Lantern glass must be held down without rattling, yet come free by hand when it needs changing. This part does both from the canopy above. Heights are from the glass's top edge.

- Glass: a 72 mm neck. Its shoulder slopes from 87 mm diameter, 5 mm down, to 72 mm diameter, 2 mm down.
- Canopy: its upper face is 17 mm up at 43.5 mm radius, and rises inward at 27 degrees. The part is fixed on this face.
- Openings in the canopy: two of 3.4 x 3 mm at x ±6.5, y −37 mm, and one of 9 x 3.2 mm at x 0, y 37.9 mm.
- It presses lightly on the shoulder and allows for growth with heat.
- Thumb and finger, from above and behind, raise it off the glass.
- About 180 °C, soot.
- 50,000 a year.

One bent wire can be clamp, spring and handle. I use 2 mm stainless spring steel 301, which keeps its spring at 180 °C, formed on a wire bender and painted.

Two arcs of 37.5 mm radius lie round the neck, 0.5 mm clear of it. Unloaded they would sit about 0.3 mm lower than the glass shoulder allows, so they always press on it, and they yield as the glass grows.

In front, the two ends rise through the small openings and turn inward along the canopy for 9 mm, where they are spot-welded. The weld softens the wire, so it lies beyond the bend, away from the part that flexes.

Behind, both arcs rise through the long opening and join in a narrow loop that stands about 19 mm above the canopy. Thumb and finger pull it up and lift the back of the ring, while the front legs bend as a hinge.

The part in FreeCAD (millimetres):

```python
"""Globe holder. Here z is measured from the lantern's foot; the glass's top edge is at z = 237.46."""

from math import cos, radians, sin, tan

import FreeCAD as App
import Part
from FreeCAD import Vector

GLOBE_NECK_R = 36
CANOPY_Z = 254.5
CANOPY_BRIM_R = 43.5
CANOPY_SLOPE = 27
WIRE_END = 9
HOLDER_D, HOLDER_Z, HOLDER_ARC, HOLDER_RUN, THUMB_Z = 2, 235.6, (-71, 76.5), 6, 275


def polar(r, angle):
    return Vector(r * cos(radians(angle)), r * sin(radians(angle)), 0)


def rounded(*corners):
    """Straights and arcs through corners; each is a point followed by its radius."""
    points = [Vector(*c[:-1]) for c in corners]
    edges, here = [], points[0]
    for before, corner, after, c in zip(points, points[1:], points[2:], corners[1:]):
        a, b = (corner - before).normalize(), (after - corner).normalize()
        half_turn = a.getAngle(b) / 2
        reach = c[-1] * tan(half_turn)
        start = corner - a * reach
        if (start - here).dot(a) > 1e-4:
            edges.append(Part.LineSegment(here, start).toShape())
        here = corner + b * reach
        middle = corner + (b - a).normalize() * (c[-1] / cos(half_turn) - c[-1])
        edges.append(Part.Arc(start, middle, here).toShape())
    return edges + [Part.LineSegment(here, points[-1]).toShape()]


def canopy_z(r):
    """Height of the dome's upper face near the brim."""
    return CANOPY_Z + (CANOPY_BRIM_R - r) * tan(radians(CANOPY_SLOPE))


HOLDER_R = GLOBE_NECK_R + HOLDER_D / 2 + 0.5
FRONT_LEG, REAR_LEG = [polar(HOLDER_R, a) + polar(HOLDER_RUN, a + turn) for a, turn in zip(HOLDER_ARC, (-90, 90))]


def holder_line():
    """Two half rings on the globe's bead, a thumb loop behind, and two ends that lie on the canopy."""
    x0, y0, x1, y1 = FRONT_LEG.x, FRONT_LEG.y, REAR_LEG.x, REAR_LEG.y
    step = (HOLDER_ARC[1] - HOLDER_ARC[0]) / 4
    ring = [polar(HOLDER_R / cos(radians(step)), HOLDER_ARC[0] + step * k) for k in (1, 3)]
    top = canopy_z(FRONT_LEG.Length) + HOLDER_D / 2 / cos(radians(CANOPY_SLOPE))
    end = polar(WIRE_END, CANOPY_SLOPE)
    half = [
        (x0, y0 + end.x, top + end.y, 0),
        (x0, y0, top, 3),
        (x0, y0, HOLDER_Z, 3.5),
        *[(c.x, c.y, HOLDER_Z, HOLDER_R) for c in ring],
        (x1, y1, HOLDER_Z, 3.5),
        (x1, y1, THUMB_Z, x1),
    ]
    return rounded(*half, *[(-x, y, z, r) for x, y, z, r in half[::-1]])


line = holder_line()
d = HOLDER_D

first = line[0].FirstParameter
profile = Part.Circle(line[0].valueAt(first), line[0].tangentAt(first), d / 2).toShape()
result = Part.Wire(line).makePipeShell([Part.Wire(profile)], True, False)
Part.show(result)
```
